An expansion card lies flat in a 1U server, plugged into an upright riser board. This piece ties the riser to the rear wall, so that riser, card and piece drop in together from above. It carries a 0.3 kg card.

Datum: x from the middle of the riser's thickness, y from the face of the rack's front posts, z from the server's underside. The riser's face on our side is at x = −0.785, with the card socket's solder points up to 1 mm proud, all below z = 27.3. M3 screws come through it from the other side at y = 527.55 and 710.55, z = 32.

The rear wall's inner face is at y = 749.6. One M3 screw comes through it from outside, at x = −8.5, z = 38. The card's own bracket, 0.86 mm thick, must slide down between this piece and the wall.

Ports below reach z = 20, and the cover is at z = 41.8. We build 60,000 a year.

Two faces at a right angle, with screws in both, call for a folded angle. I use 1 mm galvanised steel from a progressive die.

Both faces need a gap: at the riser for its vias, and over 0.86 mm at the wall for the card's bracket. Three drawn collars, 1.1 mm high, give both. They also hold the threads: with the sheet they make 2.1 mm, about four turns of M3, where bare sheet has two. No nuts or spacers are needed.

Beside the card socket's solder points that gap is too little: a sheet that reached down over them would leave only 0.1 mm between live solder and earthed steel. The riser screws are 183 mm apart, and a slight bow of board or sheet between them would make a short circuit. So the lower edge runs at z = 28.5, 1.2 mm above the solder points; that still leaves 1.5 mm of sheet under the riser's collars.

The long leg runs from y = 519.55 to the wall, past both riser screws. The short leg turns away from the riser to x = −12.5, 4 mm beyond the wall's screw. The card's bracket has 0.24 mm of play behind it.

The piece spans z = 28.5 to 41.6, clear of the ports and 0.2 mm under the cover. The card's 3 N is a light load for it.

CAD program (CadQuery, mm):

```python
"""Riser bracket. Its collars hold it off the riser's vias and off the rear wall, where the tail of a card's bracket slides into the gap."""

import cadquery as cq

HEIGHT = 42.8
T, BEND = 1, 1.2  # sheet, inside bend radius
CEILING = HEIGHT - T
REAR = 750.6
COLLAR_H = 1.1  # tapped M3 collars
CARD_T = 1.57
PCIE_KEY = 30
PCIE_FACE = 59.05  # PCIe CEM: from a card's key to the outer face of its bracket
SLOT_Y = REAR - T - PCIE_FACE - PCIE_KEY
RISER_Y = SLOT_Y - 85
RISER_SCREWS = [(RISER_Y + y, 32) for y in (-48, 135)]
BLANK_X = 32.5
BLANK_SCREWS = 41
BLANK_SCREW_Z = 38


def collars(body, plane, places):
    """Drawn collars, tapped M3, on the sheet under the plane."""
    drawn = plane.pushPoints(places).circle((3 + T) / 2).extrude(COLLAR_H)
    holes = plane.workplane(offset=-T).pushPoints(places).circle(3 / 2).extrude(T + COLLAR_H)
    return body.union(drawn).cut(holes)


x, y, low = -CARD_T / 2 - COLLAR_H - T / 2, REAR - COLLAR_H - 1.5 * T, 28.5  # above the card socket's solder points
start, end = RISER_SCREWS[0][0] - 8, BLANK_X - BLANK_SCREWS - 4

bracket = (
    cq.Workplane("XY", origin=(0, 0, low))
    .moveTo(x - T / 2, start)
    .lineTo(x + T / 2, start)
    .lineTo(x + T / 2, y + T / 2 - BEND - T)
    .tangentArcPoint((-BEND - T, BEND + T))
    .lineTo(end, y + T / 2)
    .lineTo(end, y - T / 2)
    .lineTo(x - T / 2 - BEND, y - T / 2)
    .tangentArcPoint((BEND, -BEND))
    .close()
    .extrude(CEILING - 0.2 - low)
)
bracket = collars(bracket, cq.Workplane("YZ", origin=(x + T / 2, 0, 0)), RISER_SCREWS)
bracket = collars(
    bracket,
    cq.Workplane("ZX", origin=(0, y + T / 2, 0)),
    [(BLANK_SCREW_Z, BLANK_X - BLANK_SCREWS)],
)

result = bracket
```
